This piece joins a drone's tubular arm to its folding hinge. One shape serves all four corners, two of them upside down; 4,800 a year.

Datum: pivot axis z, mid-height; x along the open arm.

- Pivot: a stepped 12 mm bolt through each bracket cheek, shoulders 62 mm apart, the cheeks just outside them. Two flanged bushes, 14 mm outside, 7 long, collars 20 x 1, sit at top and bottom, between the shoulders.
- Inside the holder, two ears of the bracket hold the bolts' tips, one above and one below mid-height, each about 15 to 23 mm from it.
- Carbon tube, 45 mm outside, axis at y 10, starting at x 47; it must not turn.
- Open stop: a wall at y 39. Folded stop, after 128°: a rib that meets a face at y -19.
- Latch: an 8 mm pin parallel to z at (68, 55.5), pushed in the -x direction with 1,200 N by a 6 mm hexagon stud. A 4 mm locking plunger drops in at (74.2, 46.1).
- A 22 mm bundle of leads and hose runs from the tube across the pivot axis and must fold freely.
- Thrust: 500 N upward, 785 mm out.
- Rain, chemicals.

The bundle decides the shape: the holder is a box, open toward the pivot, with a bush in its floor and one in its roof and nothing of its own between them. The way inside is about 47 mm high at the pivot: it clears the bracket's ears by about 1 mm, and they leave about 30 mm for the bundle. One side wall is cut back so that it doesn't sweep over the leads in folding.

Hollow, ribbed and needed in thousands, it is die-cast in A380 with two slides. Everything is symmetric about mid-height, so it works either way up. Top, bottom, socket and pin holes are machined.

The socket holds 60 mm of tube with a 0.1 mm bond line. Two M4 screws, top and bottom, reach into the tube's wall and stop it from turning. With 54 mm outside, the socket's root sees 500 N x 737 mm / 7,870 mm³ = 47 MPa.

Two ears take the latch pin, with the stud between them. Their ramps push the plunger back as the lever shuts, until it drops into its 4.6 mm hole. Gussets tie the socket to the box.

The model, in CadQuery:

```python
"""Arm holder."""

import cadquery as cq
from math import acos, atan2, cos, degrees, radians, sin, tan

SIDES = (1, -1)
STOCK, LEAD_IN = 0.5, 0.5  # left on cast faces that are machined; chamfer of a bore
FOLD = 128
CHEEK_IN = 31
STOP_Y = 39
END_PLAY = 0.1
PIVOT_BUSH_D = 14
PIVOT_COLLAR_T = 1
HOLDER_H, HOLDER_SIDE, HOLDER_END, SOCKET_D, SOCKET_END = CHEEK_IN - PIVOT_COLLAR_T - END_PLAY / 2, -19, 48, 54, 107
HOLDER_WAY_H, HOLDER_WALL_X, HOLDER_RIM_X, HOLDER_RIM = 24, 16, 44, 4
TUBE_D = 45
TUBE_Y = 10
TUBE_START = 47
TUBE_BOLT_X, TUBE_BOLT_D = 90, 4
PIN_D = 8


def turned(vector, angle):
    """A vector turned about z."""
    c, s = cos(radians(angle)), sin(radians(angle))
    return cq.Vector(vector.x * c - vector.y * s, vector.x * s + vector.y * c, vector.z)


LEVER_PIVOT, LINK_PIVOT = cq.Vector(42, 56), cq.Vector(68, 55.5)
LEVER_LENGTH = 96
PAST_CENTRE = 4
LEVER_ANGLE = degrees(atan2(LINK_PIVOT.y - LEVER_PIVOT.y, LINK_PIVOT.x - LEVER_PIVOT.x)) - PAST_CENTRE
KNEE = LEVER_PIVOT + turned(cq.Vector(LEVER_LENGTH, 0), LEVER_ANGLE)


def stud_heading(fold):
    """The direction of the latch's stud against its arm, once the lever has been lifted and the arm folded so far."""
    span, stud = turned(LINK_PIVOT, -fold) - LEVER_PIVOT, (KNEE - LINK_PIVOT).Length
    return degrees(atan2(span.y, span.x) + acos((LEVER_LENGTH**2 - span.Length**2 - stud**2) / (2 * span.Length * stud))) + fold


STUD_FLATS, STUD_ANGLE = 6, degrees(atan2(KNEE.y - LINK_PIVOT.y, KNEE.x - LINK_PIVOT.x))
LATCH_SWING = round(stud_heading(FOLD) - STUD_ANGLE, 1)
LATCH_PLUNGER = (6, 4.5, 4, 4, 13)
CATCH = cq.Vector(33, -7)
CATCH_ON_HOLDER = LEVER_PIVOT + turned(CATCH, LEVER_ANGLE)
SOCKET_BORE = TUBE_D + 0.2  # 0.1 of bond line round the tube


def upward(x, y):
    """A workplane at x and y that faces +y, with its x axis along x."""
    return cq.Workplane(cq.Plane((x, y, 0), (1, 0, 0), (0, 1, 0)))


def beyond(at, way):
    """All that lies past a plane, for trimming."""
    return cq.Workplane(cq.Plane(at, normal=way)).rect(400, 400).extrude(200)


# The ears that carry the latch
heel, crest = cq.Vector(88, 28), LINK_PIVOT + cq.Vector(6.5, 7)
flank = turned((heel - crest).normalized(), 90)
under = -turned(cq.Vector(0, 1), STUD_ANGLE + LATCH_SWING - 180)
bridge = (
    upward(LINK_PIVOT.x - 8.1, 28)
    .rect(5.8, 11)
    .extrude(35, taper=1.5)
    .cut(beyond(LINK_PIVOT + under * (STUD_FLATS / 2 + 0.02), -under))  # the folded stud lies on this bridge
)
ear_profile = (
    cq.Workplane("XY", origin=(0, 0, -20))
    .polyline([(46, 28), (heel.x, heel.y), (crest.x, crest.y), (LINK_PIVOT.x - 7, crest.y), (54, 39), (46, 38)])
    .close()
    .extrude(40)
    .edges("|Z and >Y")
    .fillet(6.5)
)
ears = (
    upward(67.5, 28)
    .pushPoints([(0, s * 8.1) for s in SIDES])
    .rect(55, 8.2)
    .extrude(35, taper=1.5)
    .union(bridge)
    .intersect(ear_profile)
)
for s in SIDES:  # ramps that push the lever's plunger back as it shuts
    ears = ears.cut(beyond(heel + cq.Vector(0, 0, s * 8.5), flank + cq.Vector(0, 0, s)))

gussets = (
    upward((HOLDER_END + 79) / 2, 22)
    .pushPoints([(0, s * 21.3) for s in SIDES])
    .rect(81 - HOLDER_END, 3.4)
    .extrude(STOP_Y - 22, taper=1.5)
    .cut(beyond((HOLDER_END, STOP_Y - 2, 0), (1, 2, 0)))
)

# The body, with stock on top and bottom
plan = [(-17.5, TUBE_Y), (-17, -8), (-8, HOLDER_SIDE), (HOLDER_END, HOLDER_SIDE), (HOLDER_END + 1, TUBE_Y), (HOLDER_END, STOP_Y), (12, STOP_Y)]
half = [(HOLDER_SIDE - 1, HOLDER_H + 0.6 * STOCK), (TUBE_Y, HOLDER_H + 2 * STOCK), (STOP_Y + 1, HOLDER_H + 0.6 * STOCK)]
side = [(y, -z) for y, z in half] + half[::-1]
holder = (
    cq.Workplane("XY", origin=(0, 0, -40))
    .polyline(plan)
    .close()
    .extrude(80)
    .intersect(cq.Workplane("YZ", origin=(-60, 0, 0)).polyline(side).close().extrude(120))
)

rim_start, rim_end = HOLDER_RIM_X - 2 * STOCK, HOLDER_END + 1
rim_x = (rim_start + rim_end) / 2
rim = cq.Sketch().rect(rim_end - rim_start, 2 * (HOLDER_H + HOLDER_RIM)).vertices().fillet(1)
holder = (
    holder
    .union(upward(rim_x, TUBE_Y).placeSketch(rim).extrude(STOP_Y - TUBE_Y - 1, taper=1.2))
    .union(cq.Workplane("XZ", origin=(rim_x, TUBE_Y, 0)).placeSketch(rim).extrude(TUBE_Y - HOLDER_SIDE + 3, taper=1.2))
    .union(cq.Workplane("YZ", origin=(TUBE_START - 3, TUBE_Y, 0)).circle(SOCKET_D / 2).extrude(SOCKET_END - TUBE_START + 3))
    .union(ears)
    .union(gussets)
)

# The cable way, which opens toward the pivot; the side wall is cut back, so that folding doesn't sweep it over the leads
way = cq.Sketch().rect(51, 2 * HOLDER_WAY_H).vertices().fillet(3)
holder = (
    holder
    .cut(cq.Workplane("YZ", origin=(-18, TUBE_Y, 0)).placeSketch(way).extrude(TUBE_START + 14.5, taper=1.2))
    .cut(cq.Workplane("YZ", origin=(-18, TUBE_Y - 24, 0)).rect(18, 2 * HOLDER_WAY_H).extrude(HOLDER_WALL_X + 18, taper=1.2))
)

# Pockets that leave a truss on the side wall
middle = (HOLDER_WALL_X + HOLDER_END) / 2 - 1
truss = [([(middle + a * 11, s * 24), (middle + a * 1.2, s * 24), (middle + a * 1.2, s * 6.5)], 1.2) for a in SIDES for s in SIDES]
truss += [([(middle + s * 12.5, 19), (middle + s * 12.5, -19), (middle + s * 2.5, 0)], 1.5) for s in SIDES]
for corners, radius in truss:
    pocket = cq.Sketch().polygon([*corners, corners[0]]).vertices().fillet(radius)
    holder = holder.cut(upward(0, HOLDER_SIDE).placeSketch(pocket).extrude(2, taper=8))

# Top and bottom are machined as far as the rim
for s in SIDES:
    holder = holder.cut(cq.Workplane("XY", origin=(HOLDER_RIM_X - 50, 0, s * HOLDER_H)).rect(100, 200).extrude(s * 20))

# The tube's socket, open to the cable way
socket = (
    cq.Workplane("XY", origin=(0, TUBE_Y, 0))
    .polyline([
        (TUBE_START - 6, 0),
        (TUBE_START - 6, 19 - 7 * tan(radians(3))),
        (TUBE_START, 19 - tan(radians(3))),
        (TUBE_START, SOCKET_BORE / 2),
        (SOCKET_END - LEAD_IN, SOCKET_BORE / 2),
        (SOCKET_END, SOCKET_BORE / 2 + LEAD_IN),
        (SOCKET_END, 0),
    ])
    .close()
    .revolve(360, (0, 0, 0), (1, 0, 0))
)
holder = holder.cut(socket)

# Holes for the pivot's bush, the link's pin, the latch's plunger and the tube's bolts
for x, y, d in [
    (0, 0, PIVOT_BUSH_D),
    (LINK_PIVOT.x, LINK_PIVOT.y, PIN_D),
    (CATCH_ON_HOLDER.x, CATCH_ON_HOLDER.y, LATCH_PLUNGER[2] + 0.6),
    (TUBE_BOLT_X, TUBE_Y, TUBE_BOLT_D),
]:
    holder = holder.cut(cq.Workplane("XY", origin=(x, y, -50)).circle(d / 2).extrude(100))

result = holder
```
